- Needed: 60,000 a year, twelve to each iris diaphragm.
- Job: one of twelve equal leaves, 30° apart, that together close a round light opening.
- Pins: one riveted near each end, on opposite faces. With the leaf in its centred position, both lie 14.25 mm from the iris axis, 140° apart. Each has a 1.45 mm shoulder, a 1.1 mm stub and a flared head 0.05 mm high, 1.7 mm across.
- Motion: it turns about one pin, from 2.3° outward of the centred position to 44.7° inward.
- Fully out, it must hide behind a 23 mm light bore. Fully in, the twelve must leave 2 mm or less, with no gaps elsewhere.
- Room: inside a 34.4 mm bore, 0.75 mm high, shared by all twelve. Each lies on the next five and slides on them, dry.
- Load: friction only.

About six leaves lie on each other within 0.75 mm, and they must bend round one another without taking a set. That calls for hard 301 strip, 0.05 mm thick, stamped and blackened.

The inner edge is an arc of 11.6 mm radius, 0.1 mm behind the light bore. Swung in by 44.7°, its centre lies 10.84 mm off the axis, which leaves an opening of 1.5 mm. The outer edge is at 16.3 mm. At the outward end of the swing it reaches 16.9 mm, 0.3 mm short of the wall.

The ends lie 2 mm past the pins. Swung in, a square outer corner at the moving end would reach 17.8 mm from the axis, past the wall at 17.2 mm, so both are rounded to 3 mm. The inner corner has a radius of 1 mm.

Under each pin a dimple rises 0.06 mm. Its hollow takes the rivet's head, 0.01 mm below the face, so no passing edge catches. With one dimple to each face, the leaf fits either way up.

The part in FreeCAD (millimetres):

```python
"""Blade. The pivot pin's dimple stands on its back, toward -Y, and the drive pin's on its front: it fits either way up."""

from math import cos, radians, sin, sqrt

import FreeCAD as App
import Part
from FreeCAD import Vector

LIGHT_D = 23
BLADE_T = 0.05
EDGE_R = LIGHT_D / 2 + 0.1
BLADE_R = 16.3
BLADE_END, TIP_R = 2, 1
HEEL_R = 3  # clears the wall at the smallest opening
PIVOT_R, SPAN = 14.25, 140  # circle of both pins, and the angle between them
DIMPLE_D, DIMPLE_H = 1.6, 0.06  # under each pin; its hollow sinks the rivet's head below the face on which the next blades slide
STUB_D = 1.1


def blade_outline():
    """An arc about the origin, the same at both ends."""
    # One end, drawn along X: the centres of its two roundings, then its points from the outer arc to the inner
    heel_y, tip_y = BLADE_END - HEEL_R, BLADE_END - TIP_R
    heel = Vector(sqrt((BLADE_R - HEEL_R) ** 2 - heel_y**2), heel_y, 0)
    tip = Vector(sqrt((EDGE_R + TIP_R) ** 2 - tip_y**2), tip_y, 0)
    to_end = Vector(0, 1, 0)
    from_heel = heel * (1 / heel.Length)
    from_tip = tip * (-1 / tip.Length)
    points = [
        heel + from_heel * HEEL_R,
        heel + (from_heel + to_end).normalize() * HEEL_R,
        heel + to_end * HEEL_R,
        tip + to_end * TIP_R,
        tip + (from_tip + to_end).normalize() * TIP_R,
        tip + from_tip * TIP_R,
    ]
    turn = App.Rotation(Vector(0, 0, 1), SPAN / 2)
    a = [turn.multVec(p) for p in points]
    b = [Vector(p.x, -p.y, 0) for p in a]
    curves = [
        Part.Arc(a[0], a[1], a[2]),
        Part.LineSegment(a[2], a[3]),
        Part.Arc(a[3], a[4], a[5]),
        Part.Arc(a[5], Vector(EDGE_R, 0, 0), b[5]),
        Part.Arc(b[5], b[4], b[3]),
        Part.LineSegment(b[3], b[2]),
        Part.Arc(b[2], b[1], b[0]),
        Part.Arc(b[0], Vector(BLADE_R, 0, 0), a[0]),
    ]
    return Part.Face(Part.Wire([c.toShape() for c in curves]))


pin_x, pin_y = PIVOT_R * cos(radians(SPAN / 2)), PIVOT_R * sin(radians(SPAN / 2))
pivot = App.Placement(Vector(pin_x, -pin_y, 0), App.Rotation(Vector(1, 0, 0), 180))
drive = App.Placement(Vector(pin_x, pin_y, BLADE_T), App.Rotation())

dimple = Part.makeCone(DIMPLE_D / 2 + DIMPLE_H, DIMPLE_D / 2, DIMPLE_H)
hollow = dimple.translated(Vector(0, 0, -BLADE_T))
hole = Part.makeCylinder(STUB_D / 2, 2, Vector(0, 0, -1))

pins = [pivot.toMatrix(), drive.toMatrix()]
blade = blade_outline().extrude(Vector(0, 0, BLADE_T))
blade = blade.fuse([dimple.transformed(m) for m in pins])
blade = blade.cut([s.transformed(m) for m in pins for s in (hollow, hole)])

result = blade.removeSplitter()
Part.show(result)
```
